- Middle third of a small eight-rotor drone's airframe: the body's floor, and the bracing that steadies four motor pads. 150 a year.
- Datum: flat underside z = 0, x left, y aft, origin midway between the pads.
- Nose and tail frames meet it at y = ±66. Each has a tongue, 13.6 wide there and 10.6 at its tip, reaching in to y = ±43.
- Pads are 8 thick. Each meets the bracing at (±115, ±75.5), clamped between plates above and below by an M3 screw through each, in a shared insert 8 long.
- Belly piece below: M3 screws from above at (±26.4, -7), 3 mm dowels at (±16, 59). The lead of its release servo comes up through a 9 mm hole in the floor at (10, -17).
- Tray above: M3 bolts at (±12, ±49.5), 4.7 mm holes at (±7, 24).
- Battery deck: underside z = 44, 3 thick, notched at (±21, -7).
- Antenna stalk, 3.3 mm: foot at (-25.8, -4, 41.5), rising aft at 36° and turned 3° outward.
- Straps 20 wide pass close beside the 42 mm body at y = ±34.
- Each pad lifts with 36 N; a landing puts 80 N on the deck.
- Printer bed: 250 x 210.

The pads pull up at the ends of long thin members, so I print this in carbon-filled PLA with its flat underside on the bed, and the braces' loads run along the layers. At about 245 mm across it just fits.

On each side two braces run from the pads and meet two that run to the body. All are 6 wide and 15 high, and the outer ones thin to 8 at the pads. They leave an open triangle beside the floor, where the straps pass. Each outer brace ends in a blunt point of 4.5 mm radius round its 4 mm insert, which leaves 2.5 mm of wall. The clamping plates then do the splicing.

The floor is 6 thick and slotted for the two tongues. Its bolt holes are 3.6, since those bolts pass through several prints. Two posts carry the deck at mid-length, with 8 mm tenons that key it. Two pegs let the tray in one way round. The right post grows a lug for the antenna, so the deck lifts off without a lead.

The model, in build123d:

```python
"""Centre frame. The body's floor with both crossed braces, the deck's two posts and, on the right one, a lug for the video antenna."""

from functools import cache
from math import cos, radians, sin, tan
from build123d import *

FIT = 0.2  # play a side between printed pieces
SIDES = (1, -1)
ON_BED = (Align.CENTER, Align.CENTER, Align.MIN)
MOTOR_X, MOTOR_Y = 115, 96
MEMBER_W, MEMBER_H, MEMBER_EDGE = 6, 15, 1
SWEEP = 10  # the cross members lean out toward nose and tail
MEMBER_ROOT = 87.2  # inner face of a cross member, on the centre line
OUTER_BRACE_X, OUTER_BRACE_ANGLE = 53.5, 49  # centre line of the brace that runs to a pad
INNER_BRACE_X, INNER_BRACE_ANGLE = 61, 124.5  # and of the one that runs to the body
PAD_T, PAD_BORE = 8, 27
PAD_KEY = 11.5  # a flat in the bore clocks the motor plates
PAD_TIP, PAD_HEEL = (138, 110), (134.5, 88.5)
PAD_FLAT_R, PAD_RAMP_R = 25, 33
PAD_THROAT = ((106, 65.5), 92.5)  # where the window meets the outer brace, and its x on the cross member
BODY_X, FLOOR_T, FLOOR_Y = 21, 6, 98
SILL_X, SILL_Y = 19, 48
CHEEK_X = 15
CHEEK_H = 44
CHEEK_Y = 82
POST_X, POST_Y, POST_L, POST_TENON = (19, 23), -7, 18, 8
LUG_X, LUG_R, LUG_T = 26.4, 4.5, 8
TRAY_BOLT = (12, 49.5)
TRAY_PEG = (7, 24)
TRAY_PEG_D = 4
M3_CLEAR = 3.4
M3_COARSE = 3.6
DOWEL_SLIP = 3.2
CRADLE_DOWEL, CRADLE_DOWEL_L = (16, 59), 10
SERVO_WAY = (10, -17)
SEAM_Y, ROOT_TIP, ROOT_W = 66, 43, (11, 14)  # the seam in the floor, and the tapered tongue that reaches in from it
BRACE_EYE, WINDOW_LEAN = 4.5, 20  # a brace ends in an eye round one bolt of its pad; the window's edge there leans so far from y
PLATE_T = 2.5
BOLT_R = 20.5
BOLT_ANGLES = (60, 180, 300)  # from the way the leads leave
LEAD_TURN = 30  # the leads point inboard, and this far toward the middle of the craft
TRAY_T = 2.4
DECK_T = 3
DECK_TOP = CHEEK_H + DECK_T
ANTENNA_FOOT, ANTENNA_RISE, ANTENNA_YAW = (-25.8, -4, 41.5), 36, 3
ANTENNA_LUG = (-30, -3.6, 49)  # its outer x, front y and top, on the right post
STALK_D = 3.3
CRADLE_X = 30.5
INSERT_D = 4


def slab(x, y, z, mode=Mode.ADD):
    """A box between two x, two y and two z."""
    with Locations((sum(x) / 2, sum(y) / 2, sum(z) / 2)):
        Box(abs(x[1] - x[0]), abs(y[1] - y[0]), abs(z[1] - z[0]), mode=mode)


def rod(d, z, at=((0, 0),), mode=Mode.ADD):
    """Upright cylinders between two z."""
    with Locations(*[(x, y, sum(z) / 2) for x, y in at]):
        Cylinder(d / 2, abs(z[1] - z[0]), mode=mode)


def outline(*corners):
    """A polygon; a third number rounds that corner."""
    with BuildSketch() as sketch:
        Polygon(*[c[:2] for c in corners], align=None)
        for x, y, *radius in corners:
            if radius:
                fillet(sketch.vertices().sort_by_distance((x, y, 0))[0], radius[0])
    return sketch.sketch


def both_ways(size):
    return -size, size


def polar(r, angle):
    return r * cos(radians(angle)), r * sin(radians(angle))


def member_y(x, outer=False):
    """y of the rear cross member's inner or outer face."""
    return MEMBER_ROOT + x * tan(radians(SWEEP)) + outer * MEMBER_W / cos(radians(SWEEP))


def brace_x(x0, angle, y, side):
    """x of a brace's outboard (1) or inboard (-1) face."""
    return x0 + y / tan(radians(angle)) + side * MEMBER_W / 2 / sin(radians(angle))


def motor_place(sx, sy, level):
    """z = 0 on the motor's mounting face, z along its shaft, x along its leads; level 1 is the upper motor."""
    lead = Vector(-sx * cos(radians(LEAD_TURN)), -sy * sin(radians(LEAD_TURN)), 0)
    return Plane((sx * MOTOR_X, sy * MOTOR_Y, PAD_T / 2 + level * (PAD_T / 2 + PLATE_T)), lead, (0, 0, level)).location


def bolt_spots(sx, sy):
    return [tuple((motor_place(sx, sy, 1) * Pos(*polar(BOLT_R, a))).position)[:2] for a in BOLT_ANGLES]


ANTENNA = Pos(*ANTENNA_FOOT) * Rot(0, 0, ANTENNA_YAW) * Rot(ANTENNA_RISE - 90, 0, 0)
CORNERS = [(sx, sy) for sy in (-1, 1) for sx in SIDES]
TRAY_BOLTS = [(sx * TRAY_BOLT[0], sy * TRAY_BOLT[1]) for sx, sy in CORNERS]
CRADLE_DOWELS = [(sx * CRADLE_DOWEL[0], CRADLE_DOWEL[1]) for sx in SIDES]


def wing_plan():
    """One side seen from above: two cross members, two pads and the crossed brace between them."""
    outer = lambda y, side: brace_x(OUTER_BRACE_X, OUTER_BRACE_ANGLE, y, side)
    inner = lambda y, side: brace_x(INNER_BRACE_X, INNER_BRACE_ANGLE, y, side)
    brace_y = lambda x, side: (x - inner(0, side)) * tan(radians(INNER_BRACE_ANGLE))
    crotch = (inner(0, 1) - outer(0, -1)) / (1 / tan(radians(OUTER_BRACE_ANGLE)) - 1 / tan(radians(INNER_BRACE_ANGLE)))
    (_, throat_y), throat_x = PAD_THROAT
    sill = POST_X[1]
    rear = [(*PAD_HEEL, 25), (*PAD_TIP, 4), (MOTOR_X, member_y(MOTOR_X, True), 6), (CHEEK_X, member_y(CHEEK_X, True)),
            (CHEEK_X, CHEEK_Y), (SILL_X, CHEEK_Y)]
    front = [(x, -y, *r) for x, y, *r in rear[::-1]]
    waist = [(SILL_X, SILL_Y), (BODY_X, SILL_Y), (BODY_X, brace_y(BODY_X, -1)), (inner(0, -1), 0, 20),
             (BODY_X, -brace_y(BODY_X, -1)), (BODY_X, -SILL_Y), (SILL_X, -SILL_Y)]
    window = [(outer(crotch, -1), crotch, 10), (outer(throat_y, -1), throat_y, 4), (throat_x, member_y(throat_x), 4),
              (sill, member_y(sill), 4), (sill, brace_y(sill, 1), 8)]
    with BuildSketch() as plan:
        add(outline((outer(0, 1), 0, 20), *rear, *waist, *front))
        for sy in SIDES:
            add(outline(*[(x, sy * y, r) for x, y, r in window]), mode=Mode.SUBTRACT)
    return plan.sketch


def spigot_plan(r, flat):
    """A circle with a flat on the side where the motor's leads leave."""
    with BuildSketch() as plan:
        Circle(r)
        with Locations((flat + r, 0)):
            Rectangle(2 * r, 2 * r, mode=Mode.SUBTRACT)
    return plan.sketch


@cache
def airframe_side():
    """The left side of the flat airframe, which the three frames share: floor, members and the two motor pads."""
    with BuildPart() as side:
        extrude(wing_plan(), MEMBER_H, dir=(0, 0, 1))
        fillet(side.faces().sort_by(Axis.Z)[-1].edges().filter_by(lambda e: e.bounding_box().max.X > BODY_X + 1), MEMBER_EDGE)
        slab((0, BODY_X), both_ways(FLOOR_Y), (0, FLOOR_T))
        for sy in SIDES:
            with Locations((MOTOR_X, sy * MOTOR_Y, PAD_T)):
                Cone(PAD_FLAT_R, PAD_RAMP_R + 1, MEMBER_H - PAD_T + 0.75, align=ON_BED, mode=Mode.SUBTRACT)
            extrude(motor_place(1, sy, 1) * spigot_plan(PAD_BORE / 2, PAD_KEY), PLATE_T + PAD_T, dir=(0, 0, -1), mode=Mode.SUBTRACT)
            rod(INSERT_D, (0, PAD_T), bolt_spots(1, sy), Mode.SUBTRACT)
    return side.part


def centre_plan(play=0):
    """What belongs to the centre frame. Each outer brace ends in a blunt point that lies in a notch of its pad; the two motor plates splice it from above and below."""
    eye, reach = Vector(MOTOR_X, MOTOR_Y - BOLT_R), 4 * BRACE_EYE
    inboard, outboard = 90 + WINDOW_LEAN, OUTER_BRACE_ANGLE
    flank = lambda angle, way: eye + Vector(polar(BRACE_EYE, angle)) + Vector(polar(reach, angle + way * 90))
    point = eye + Vector(polar(BRACE_EYE / cos(radians(inboard - outboard) / 2), (inboard + outboard) / 2))
    (x0, y0, _), (x1, y1, _) = flank(inboard, 1), flank(outboard, -1)
    rear = [(x1, y1), (point.X, point.Y, BRACE_EYE), (x0, y0), (CRADLE_X, SEAM_Y), (ROOT_W[1] / 2, SEAM_Y, 2), (ROOT_W[0] / 2, ROOT_TIP, 3)]
    left = [(x, -y, *r) for x, y, *r in rear[::-1]] + rear
    with BuildSketch() as plan:
        add(outline(*left, *[(-x, -y, *r) for x, y, *r in left]))
        if play:
            offset(amount=play, kind=Kind.INTERSECTION)
    return plan.sketch


(x, y, top), post = ANTENNA_LUG, -POST_X[1]
low = ANTENNA_FOOT[2] - STALK_D
with BuildPart() as frame:
    add(airframe_side())
    extrude(centre_plan(), MEMBER_H, both=True, mode=Mode.INTERSECT)
    # middle post with its tenon, and the lug of the cradle's screw
    slab(POST_X, (POST_Y - POST_L / 2, POST_Y + POST_L / 2), (0, CHEEK_H))
    slab(POST_X, (POST_Y - POST_TENON / 2, POST_Y + POST_TENON / 2), (CHEEK_H, DECK_TOP))
    extrude(outline((BODY_X, POST_Y - POST_L + 3), (LUG_X + LUG_R, POST_Y - LUG_R, LUG_R), (LUG_X + LUG_R, POST_Y + LUG_R, LUG_R),
                    (BODY_X, POST_Y + POST_L - 3)), LUG_T, dir=(0, 0, 1))
    rod(M3_CLEAR, (0, LUG_T), [(LUG_X, POST_Y)], Mode.SUBTRACT)
    rod(TRAY_PEG_D, (FLOOR_T, FLOOR_T + TRAY_T - 2 * FIT), [TRAY_PEG])
    with Locations((*TRAY_PEG, FLOOR_T + TRAY_T - 2 * FIT)):
        Cone(TRAY_PEG_D / 2, TRAY_PEG_D / 2 - 2 * FIT, 2 * FIT, align=ON_BED)
    mirror(about=Plane.YZ)
    rod(DOWEL_SLIP, (0, CRADLE_DOWEL_L / 2 + FIT), CRADLE_DOWELS, Mode.SUBTRACT)
    rod(M3_COARSE, (0, FLOOR_T), TRAY_BOLTS, Mode.SUBTRACT)
    rod(9, (0, FLOOR_T), [SERVO_WAY], Mode.SUBTRACT)
    lug = outline((post + 0.6, low + x - post), (post + 0.6, top, 2), (x, top, 3), (x, low), (post, low + x - post))
    extrude(Pos(0, y, 0) * (Plane.XZ * lug), POST_Y + POST_L / 2 - y, dir=(0, 1, 0))
    with Locations(ANTENNA):
        Cylinder(STALK_D / 2 + 0.1, 25, mode=Mode.SUBTRACT)

result = frame.part
```
